When a beginner flies a toy quadcopter into a wall, this part should touch first and not the blades. Datum: rotor axis, x outward along the arm, z from the floor; mm.

- The blade circle has a radius of 57.5; the blades lie above z 38. There are two blades; they stay on when this part comes off, and are first turned square to x. Reach at least 10 beyond the blade circle, over 45° or more to each side of x.
- The part mounts on a round pod of radius 11.5, rim at z 26. A cover boss on its front leaves the pod's side free only above z 21.
- The pod has two notches, |y| 2.25 to 6.6, open outward from x 5.15, floor at z 23.8. Under each a socket, x 5.2 to 8.0 and |y| 2.3 to 6.5, runs down to z 17.3 and is open below.
- It comes off upward by hand, without tools, but not by itself: at least 5 N.
- No point further than 92 from the axis.
- Four per craft, 400,000 a year.

Lightness matters at the end of an arm, so this is a thin bow on two struts and not a ring. The bow spans 103°. Its outer face is nowhere nearer than 69 mm to the axis, more than 11 mm outside the blades, and its ends rise and run out to about 83 mm.

The struts leave a 1.3 mm collar round the pod at 33.5° to each side, and thin from 3.2 × 3.4 mm to about 2.2 mm. They are slim enough that a hard bend by hand can set them.

Each notch takes a lug with two legs in one socket: a stiff peg that locates, and a hook 1.25 mm thick that springs. The hook's barb catches 0.45 mm under the socket. Its ramp stands at 60° to the pull, so two hooks of 1.7 N let go at 2 × 1.7 × tan 60° = 5.9 N before friction.

Moulded polypropylene stands the repeated bending of the hooks.

The part in build123d (millimetres):

```python
"""Guard."""

import functools
import math
from build123d import *

DRAFT = 0.8  # degrees
PLAY = 0.2  # gap between the hook and the socket's wall, on one side
LEAD_IN = 0.3
POD_R = 11.5
POD_RIM = 26
BOW = [(0, 69, 31.4, 2.2, 2.6), (8, 68.7, 30.3, 2.2, 2.6), (16, 68.2, 28.1, 2.2, 2.6), (24, 68.4, 26.4, 2.3, 2.7), (33.5, 70, 25.9, 2.4, 2.8),
       (39, 72.3, 26.5, 2.3, 2.7), (44, 75.6, 29, 2.2, 2.7), (48, 78.8, 32.6, 2, 2.6), (51.5, 82, 36.5, 1.5, 1.9)]
STRUT_ANGLE = 33.5
STRUT = [(12.1, 23.1, 3.2, 3.4), (23, 21.7, 3, 3.3), (34, 21, 2.8, 3.1), (45, 21.3, 2.6, 2.9), (55, 22.5, 2.4, 2.6), (63, 24.2, 2.2, 2.3), (70, 25.9, 2.2, 2.1)]
COLLAR_T, COLLAR_BOTTOM, COLLAR_ANGLE = 1.3, 21, 48
LUG_X, LUG_Y, LUG_W, LUG_Z = 5.4, 2.5, 3.9, 23.8  # two lugs lie in notches of the pod
PEG_T, PEG_W, PEG_END_Z, SOCKET_Z = 2.4, 1.6, 15.8, 17.3  # under each lug a stiff peg and a spring hook share a socket
HOOK_T = 1.25
HOOK_CATCH = 0.45
HOOK_RAMP = 60
LOW = (Align.CENTER, Align.CENTER, Align.MIN)


def lean(height):
    """What a drafted face moves in over that height."""
    return abs(height) * math.tan(math.radians(DRAFT))


def polar(radius, angle):
    return radius * math.cos(math.radians(angle)), radius * math.sin(math.radians(angle))


def inset(points, by):
    """A counter-clockwise polygon with its edges moved in: one distance, or one for each edge, starting with the edge that closes it."""
    by = by if isinstance(by, list) else [by] * len(points)
    edges = []
    for (x0, y0), (x1, y1), step in zip(points[-1:] + points[:-1], points, by):
        run = math.hypot(x1 - x0, y1 - y0)
        a, b = (y0 - y1) / run, (x1 - x0) / run
        edges.append((a, b, a * x0 + b * y0 + step))
    return [((c * e - b * f) / (a * e - b * d), (a * f - c * d) / (a * e - b * d)) for (a, b, c), (d, e, f) in zip(edges, edges[1:] + edges[:1])]


def facets(*levels, mode=Mode.ADD):
    """Flat facets between polygons, each given as (points, height)."""
    add(Solid.make_loft([Wire.make_polygon([(x, y, z) for x, y in points]) for points, z in levels], ruled=True), mode=mode)


def block(x0, x1, y0, y1, root, tip, mode=Mode.ADD, draft=True):
    """A rectangular block that has these sizes at its root and narrows toward its tip."""
    (x0, x1), (y0, y1) = sorted((x0, x1)), sorted((y0, y1))
    corners = [(x1, y0), (x1, y1), (x0, y1), (x0, y0)]
    facets((corners, root), (inset(corners, lean(tip - root) * draft), tip), mode=mode)


def slab(profile, x0, x1, mode=Mode.ADD):
    """A side profile of (y, z), drawn across from x0 to x1."""
    extrude(Face(Wire.make_polygon([(x0, y, z) for y, z in profile])), x1 - x0, dir=(1, 0, 0), mode=mode)


def bow_rows():
    return [(-angle, *rest) for angle, *rest in BOW[:0:-1]] + BOW


def rod(sections):
    """A rod through upright elliptical sections of (centre, direction in plan, width, depth)."""
    planes = [(Plane(centre, x_dir=(0, 0, 1), z_dir=polar(1, direction)), width, depth) for centre, direction, width, depth in sections]
    return Solid.make_loft([Wire([Edge.make_ellipse(depth / 2 + 0.01, width / 2, plane)]) for plane, width, depth in planes])


def sector(inner, outer, angle, z):
    with BuildSketch(Plane.XY.offset(z)) as ring:
        Circle(outer)
        if inner:
            Circle(inner, mode=Mode.SUBTRACT)
        Polygon((0, 0), polar(2 * outer, -angle), (2 * outer, 0), polar(2 * outer, angle), align=None, mode=Mode.INTERSECT)
    return ring.sketch


def hook_profile():
    """The spring hook, from the front: its barb points to the arm's middle and catches under the socket."""
    wall = LUG_Y - PLAY + lean(LUG_Z - SOCKET_Z)
    neck, crest = LUG_Y - 0.06, wall - HOOK_CATCH
    ramp_top = SOCKET_Z - PLAY / 2
    ramp_foot = ramp_top - (neck - crest) / math.tan(math.radians(HOOK_RAMP))
    return [(LUG_Y, LUG_Z), (neck, ramp_top), (crest, ramp_foot), (crest, ramp_foot - 0.3), (LUG_Y, PEG_END_Z), (neck + HOOK_T - 0.05, PEG_END_Z), (LUG_Y + HOOK_T, LUG_Z)]


@functools.cache
def lug():
    far = LUG_Y + LUG_W
    with BuildPart() as hook:
        slab(hook_profile(), LUG_X - 1, LUG_X + PEG_T + 1)
        block(LUG_X, LUG_X + PEG_T, 0, far, LUG_Z, PEG_END_Z, Mode.INTERSECT)
    with BuildPart() as part:
        block(LUG_X, POD_R + 1, LUG_Y, far, LUG_Z, POD_RIM)
        with Locations((0, 0, LUG_Z)):
            Cylinder(POD_R + COLLAR_T / 2, POD_RIM - LUG_Z, align=LOW, mode=Mode.INTERSECT)
        block(LUG_X, LUG_X + PEG_T, far - PEG_W, far, LUG_Z, PEG_END_Z)
        chamfer(part.faces().sort_by(Axis.Z)[0].edges(), LEAD_IN)
        add(hook.part)
    return part.part


waist = STRUT[0][1]
with BuildPart() as guard:
    for z in (POD_RIM, COLLAR_BOTTOM):
        extrude(sector(POD_R, POD_R + COLLAR_T, COLLAR_ANGLE, waist), z - waist, taper=DRAFT)
    for side in (1, -1):
        add(rod([((*polar(r, side * STRUT_ANGLE), z), side * STRUT_ANGLE, width, depth) for r, z, width, depth in STRUT]))
    bow = [((*polar(r, angle), z), angle + 90, width, depth) for angle, r, z, width, depth in bow_rows()]
    for stretch in (bow[:4], bow[3:-3], bow[-4:]):  # a horn, the arch, a horn
        add(rod(stretch))
    add(lug())
    add(mirror(lug(), Plane.XZ, mode=Mode.PRIVATE))

result = guard.part
```
